Design the toothed rod that pushes a sausage stuffer's piston. Heights are from the piston's top face at its lowest working place.

- Piston: M16 x 1.5 thread, 23 mm deep.
- Guides: two bushes, bore 29.5 mm, at 444 to 469 and 544 to 569.
- Pinion: 14 teeth, module 2.5, 20 degrees, 32 mm wide, profile shift 0.3; axis 26.75 mm in front, at 514.
- Stroke 420 mm. It may overrun by 5 mm below and 10 mm above, where the rod itself must stop against a beam, underside at 434. The beam's hole is 31 mm round, with a flat 11.5 mm in front of the axis.
- Limit switches: a 12.7 mm roller on each flank at 580.75, pressed in 1.5 mm by the rod. The left one must be released at the bottom, the right one at the top.
- Cover: a silicone wiper at 591.5 to 599.5 closes it round the rod, against fingers and drips. Its hole is 29.6 mm round, with a flat 11.2 mm in front of the axis, and the rod must fill it even at the lowest overrun.

A blockage gives 6.6 kN of push. The rod gets wet. 2,000 a year.

Round bar suits the bushes, so the rod is 29.4 mm across with a flat 11 mm in front of its axis, and teeth are cut into the flat. The pinion's wide teeth on it keep the rod from turning. Behind the roots 20 mm is left; as a 20 mm bar with 444 mm free and its end unguided it buckles at 19.7 kN.

The flat starts 4 mm above the lower shoulder. That full round land can't pass the flat in the beam's hole, so it is the upper stop, after 430 mm. The shoulder, and not the M16 thread, presses on the piston.

The teeth cover the stroke and both overruns. Each flank has one notch, 2 mm deep, that lets its roller out; its 12 mm floor is longer than either overrun, and 20 degree ramps push the roller back in.

At the lowest overrun the rod's end is at 602, still above the wiper, and the 8 mm wiper is longer than the 7.85 mm pitch, so a tooth always closes it. The left notch doesn't: with its ramps it is 23 mm long, and while the rod is 1.3 to 16.2 mm above the bottom it leaves a gap right through the wiper, up to 2 mm deep. That keeps fingers out but not drips, so the rod as drawn misses this need. The wiper must be 26 mm long, reaching up to 617.5, and the rod 18 mm longer, with its end at 625 instead of 607.

I use 420 stainless, hardened after cutting and then ground, for teeth that wear slowly and don't rust.

The model, in FreeCAD:

```python
"""Rack."""

from math import pi, radians, tan
import FreeCAD as App
import Part
from FreeCAD import Vector

HEIGHT = 787
COVER_T = 1
HEAD_Z = 613
BRIDGE_T = 10
DECK_Z = HEAD_Z + COVER_T + BRIDGE_T
CYL_Z = 140
FLOOR_T = 5
RACK_D, RACK_FLAT, RACK_MODULE = 29.5, 11, 2.5  # the rack is ground from bar of 30
STROKE, OVERRUN = 420, 10  # between the limits, and on from the top one to the hard stop; the braked motor coasts 2
RACK_PLAY, GAPS_ABOVE, GAPS_BELOW = 0.1, 3, 57  # tooth gaps counted from the pinion
NOTCH_DEPTH, NOTCH_L, NOTCH_RAMP = 2, 12, 20  # at each end of the stroke a limit's roller drops into a notch in the rack's flank
TIP_M = 16
TIP_L = 20
TIP_RELIEF = 3
TIP_RELIEF_D = 13.7
PRESSURE_ANGLE = 20
BACKLASH = 0.1
SUPPORT_H = 125
SHAFT_H = 70
PISTON_GAP = 5
HUB_H = 30
LIMIT_BODY = (49, 17.5, 24)
SWITCH_PLATE = (46, 40, 3)
RACK_PITCH = pi * RACK_MODULE
SHAFT_Z = DECK_Z + SHAFT_H
PISTON_Z = CYL_Z + FLOOR_T + PISTON_GAP
RACK_Z = PISTON_Z + HUB_H
RACK_L = HEIGHT - RACK_Z
RACK_LAND = HEAD_Z + COVER_T - STROKE - OVERRUN - RACK_Z  # the full round end, which stops against the bridge
SUPPORT_TOP = DECK_Z + SUPPORT_H
LIMIT_Z = SUPPORT_TOP + SWITCH_PLATE[2] + LIMIT_BODY[1] / 2
NOTCHES = [(-1, LIMIT_Z + NOTCH_L / 2 - RACK_Z), (1, LIMIT_Z - STROKE - NOTCH_L / 2 - RACK_Z)]  # side and height: low limit, top limit


def polygon(points):
    """A flat face from its corners."""
    return Part.Face(Part.makePolygon(points + points[:1]))


def turned(*outline):
    """A solid of revolution about z from (diameter, z) corners."""
    # the seam lies at -y, where the flat removes it
    profile = polygon([Vector(0, -d / 2, z) for d, z in outline])
    return profile.revolve(Vector(0, 0, 0), Vector(0, 0, 1), 360)


def notch():
    """The outline that is cut from the rack's flank, as (x, z) about the notch's middle; its ramps run on into the air."""
    floor, rise = (RACK_D - RACK_PLAY) / 2 - NOTCH_DEPTH, 2 * NOTCH_DEPTH
    end = NOTCH_L / 2 + rise / tan(radians(NOTCH_RAMP))
    return [(floor + rise, -end), (floor, -NOTCH_L / 2), (floor, NOTCH_L / 2), (floor + rise, end)]


m = RACK_MODULE
mouth = RACK_PITCH / 2 + BACKLASH + 2 * m * tan(radians(PRESSURE_ANGLE))
root = mouth - 2 * 2.25 * m * tan(radians(PRESSURE_ANGLE))
d = RACK_D - RACK_PLAY

body = turned((0, -TIP_L), (TIP_M - 3, -TIP_L), (TIP_M, 1.5 - TIP_L), (TIP_M, -TIP_RELIEF), (TIP_RELIEF_D, -TIP_RELIEF), (TIP_RELIEF_D, 0),
              (d, 0), (d, RACK_L - 1), (d - 2, RACK_L), (0, RACK_L))

flat = Part.makeBox(RACK_D, RACK_D, RACK_L, Vector(-RACK_D / 2, -RACK_FLAT - RACK_D, RACK_LAND))

gaps = []
for k in range(-GAPS_BELOW, GAPS_ABOVE + 1):
    z = SHAFT_Z - RACK_Z + k * RACK_PITCH
    gap = polygon([
        Vector(-RACK_D, -RACK_FLAT, z - mouth / 2),
        Vector(-RACK_D, -RACK_FLAT + 2.25 * m, z - root / 2),
        Vector(-RACK_D, -RACK_FLAT + 2.25 * m, z + root / 2),
        Vector(-RACK_D, -RACK_FLAT, z + mouth / 2),
    ])
    gaps.append(gap.extrude(Vector(2 * RACK_D, 0, 0)))

notches = []
for side, height in NOTCHES:
    outline = polygon([Vector(side * x, -RACK_D, height - side * z) for x, z in notch()])
    notches.append(outline.extrude(Vector(0, 2 * RACK_D, 0)))

result = body.cut(flat).cut(gaps).cut(notches)
Part.show(result)
```
